Inside a toy's motor unit the same double gear is used in two stages, each reducing 3.4:1. With two units per toy that is 80,000 a year.

It turns freely on a fixed steel pin of 2 mm, between two stops 13.7 mm apart. Heights are from the lower stop. A 10-tooth pinion drives it, with teeth from 10.15 mm to beyond the upper stop. It drives a 34-tooth wheel, which lies at 1.65 to 6.15 mm in one stage and 0.55 to 3.55 mm in the other. Both mates are module 0.5, 20°, on centres of 11 mm; pinions are shifted by +0.3 and wheels by -0.3.

In one stage a fixed wall comes within 4 mm of the pin's axis, from 7.1 to 10.0 mm up. When the motor stalls, 46 mN m leaves through the slower stage. The faster one runs at 2,800 rpm, with no grease service.

Centres of 11 mm at module 0.5 need 44 teeth in all, so the gear has 34 teeth where it is driven and 10 where it drives. I mould both in one piece of acetal, which runs on steel without service.

The pinion is 7 mm long and so covers the driven wheel in either stage. Above it a neck of 6.6 mm diameter and 3.4 mm length passes the fixed wall with 0.7 mm to spare, and keeps the large wheel at least 0.4 mm clear of it. The large wheel is 3 mm wide. The whole gear is 13.4 mm long, with 0.3 mm of end play.

At stall the pinion's teeth see 46 / 2.5 = 18.4 N over 4.5 mm of width. With all of it on the tip of one tooth the root sees about 50 MPa, which acetal stands for a short stall.

The bore is 2.15 mm. A dish 1.4 mm deep evens out the large wheel's thickness, and the gate sits on the hub, clear of the teeth.

The model, in CadQuery:

```python
"""Cluster gear."""

import math
import cadquery as cq

DRAFT = 0.6
PRESSURE = 20
FINE, PINION, WHEEL, SHIFT, FINE_LASH = 0.5, 10, 34, 0.3, 0.1
PINION_LONG = 7
CLUSTER_NECK = 3.4
WHEEL_LONG = 3
SHAFT = 2
SHAFT_PLAY = 0.15
CLUSTER_LONG = PINION_LONG + CLUSTER_NECK + WHEEL_LONG


def polar(r, degrees):
    return r * math.cos(math.radians(degrees)), r * math.sin(math.radians(degrees))


def tooth_ring(count, root, tip, half_angles, z):
    """A toothed outline at height z; each flank is an arc through root, middle and tip at these half angles."""
    radii = (root, (root + tip) / 2, tip)
    ring = cq.Workplane("XY", origin=(0, 0, z))
    for k in range(count):
        at = k * 360 / count
        rise = [polar(r, at - a) for r, a in zip(radii, half_angles)]
        fall = [polar(r, at + a) for r, a in zip(radii, half_angles)][::-1]
        ring = ring.lineTo(*rise[0]) if k else ring.moveTo(*rise[0])
        ring = ring.threePointArc(*rise[1:]).lineTo(*fall[0]).threePointArc(*fall[1:])
    return ring.close()


def involute(count, module, backlash, shift=0):
    """Root radius, tip radius and the three half angles of an involute tooth."""
    pitch, slope = module * count / 2, math.radians(PRESSURE)
    base, root, tip = pitch * math.cos(slope), pitch + (shift - 1.25) * module, pitch + (shift + 1) * module
    unwound = lambda r: math.tan(a := math.acos(min(base / r, 1))) - a
    thick = module * (math.pi / 2 + 2 * shift * math.tan(slope)) - backlash / 2
    return root, tip, [math.degrees(thick / 2 / pitch + unwound(pitch) - unwound(r)) for r in (root, (root + tip) / 2, tip)]


def fine_teeth(count, z, long):
    """Module 0.5, with the pinions shifted out and the wheels in."""
    root, tip, angles = involute(count, FINE, FINE_LASH, SHIFT if count == PINION else -SHIFT)
    return tooth_ring(count, root, tip, angles, z).extrude(long)


pinion = fine_teeth(PINION, 0, PINION_LONG)
neck = (
    cq.Workplane("YX", origin=(0, 0, PINION_LONG + CLUSTER_NECK))
    .circle(6.6 / 2)
    .extrude(CLUSTER_NECK, taper=DRAFT)
)
wheel = fine_teeth(WHEEL, CLUSTER_LONG - WHEEL_LONG, WHEEL_LONG)
recess = cq.Workplane("XY", origin=(0, 0, CLUSTER_LONG - 1.4)).circle(6.4).circle(2.4).extrude(1.4)
bore = cq.Workplane("XY").circle((SHAFT + SHAFT_PLAY) / 2).extrude(CLUSTER_LONG)

result = pinion.union(neck).union(wheel).cut(recess).cut(bore)
```
